To slow a toy's spring motor, a train of small gears speeds up toward an escapement, and this is its middle member, stepping up 21:9 at both meshes, at up to about 470 rpm with 0.6 N mm. Heights count from the motor's middle plane: a 21-tooth wheel, module 0.3 with a profile shift of -0.4, drives it at 2.5 to 3.5 mm, and it drives a 9-tooth pinion, shift +0.4, at 0.95 to 2.3 mm, both at 4.5 mm centres. Its 1.3 mm bearing holes run from -2.8 to -0.4 mm and from 5.0 to 5.9 mm; 5.9 mm from its axis turns another shaft with a wheel of 4.73 mm tip radius at 3.8 to 4.7 mm and a pinion of 2.19 mm below that, and 200,000 gears are needed a year.

Loads are tiny and the number of pieces matters, so wheel, pinion and both pivots are one acetal moulding with no steel pin.

The centres and ratios fix 9 teeth for the pinion and 21 for the wheel. The pinion's profile is shifted by +0.4 of the module, because nine plain teeth would be badly undercut, and the wheel's by -0.4 to keep the centres.

The wheel lies at 1.2 to 2.2 mm and passes the neighbouring shaft's pinion with 0.3 mm to spare. The pinion runs from 2.2 to 3.3 mm. It can't go on to the top: its 1.74 mm tip radius would hit the large wheel at 3.8 mm. It therefore stops 0.5 mm short, which leaves 0.8 mm of tooth contact. Only the 2.0 mm shank passes that wheel, 0.17 mm clear.

The pivots are 1.2 mm in diameter. The lower one is 2.7 mm long and uses the whole deep bearing, so the gear stands up during assembly.

The model, in CadQuery:

```python
"""Second governor gear."""

from math import acos, cos, degrees, pi, radians, sin, tan
import cadquery as cq

FINE = 0.3
GOVERNOR_SHIFT = 0.4
GOVERNOR_TEETH = 21
PINION_TEETH = 9
CASE_HALF = 5.9
BOSS_END = -2.8
PIVOT_D = 1.2
SHANK_D = 2.0
LAYERS = ((-0.15, 0.95), (1.2, 2.2), (2.5, 3.5), (3.8, 4.7))  # star, second and first governor wheel, crank wheel
PINION_ROOM = 0.5  # the second governor pinion ends so far short of the crank wheel, whose teeth pass over its own
SHOULDERS = (-0.3, 4.9)


def polar(r, angle):
    return r * cos(radians(angle)), r * sin(radians(angle))


def gear(module, teeth, z0, z1, shift=0.0):
    """Long involute teeth of 20 degrees, which keep contact with the pivots' play taken up; one tooth points along +X."""
    pitch = module * teeth / 2
    base, root = pitch * cos(radians(20)), pitch + module * (shift - 1.35)
    tip = pitch + module * (shift + (1.15 if teeth > 12 else 1 if teeth > 9 else 0.9))
    involute = lambda r: tan(acos(base / r)) - acos(base / r)
    half = lambda r: degrees((pi / 2 + 2 * shift * tan(radians(20)) - 0.1) / teeth + involute(pitch) - involute(max(r, base)))
    foot = max(base, root)
    flank = (foot, (2 * foot + tip) / 3, tip)
    outline = cq.Workplane("XY", origin=(0, 0, z0)).moveTo(*polar(root, -half(foot)))
    for k in range(teeth):
        mid = 360 * k / teeth
        rising = [polar(r, mid - half(r)) for r in flank]
        falling = [polar(r, mid + half(r)) for r in flank[::-1]]
        outline = (
            outline.lineTo(*rising[0])
            .threePointArc(rising[1], rising[2])
            .lineTo(*falling[0])
            .threePointArc(falling[1], falling[2])
            .lineTo(*polar(root, mid + half(foot)))
            .lineTo(*polar(root, mid + 360 / teeth - half(foot)))
        )
    return outline.close().extrude(z1 - z0)


def staff(lead=0.2):
    """A moulded spindle with a pivot at each end."""
    low, high = BOSS_END - 0.2, CASE_HALF - 0.1
    pivot, shank = PIVOT_D / 2, SHANK_D / 2
    return (
        cq.Workplane("XZ")
        .polyline([
            (0, low),
            (pivot - lead, low),
            (pivot, low + lead),
            (pivot, SHOULDERS[0]),
            (shank, SHOULDERS[0]),
            (shank, SHOULDERS[1]),
            (pivot, SHOULDERS[1]),
            (pivot, high - lead),
            (pivot - lead, high),
            (0, high),
        ])
        .close()
        .revolve(360, (0, 0, 0), (0, 1, 0))
    )


def make_second_governor_gear():
    z0, z1 = LAYERS[1]
    wheel = gear(FINE, GOVERNOR_TEETH, z0, z1, -GOVERNOR_SHIFT)
    pinion = gear(FINE, PINION_TEETH, z1, LAYERS[3][0] - PINION_ROOM, GOVERNOR_SHIFT)
    return staff().union(wheel).union(pinion)


result = make_second_governor_gear()
```
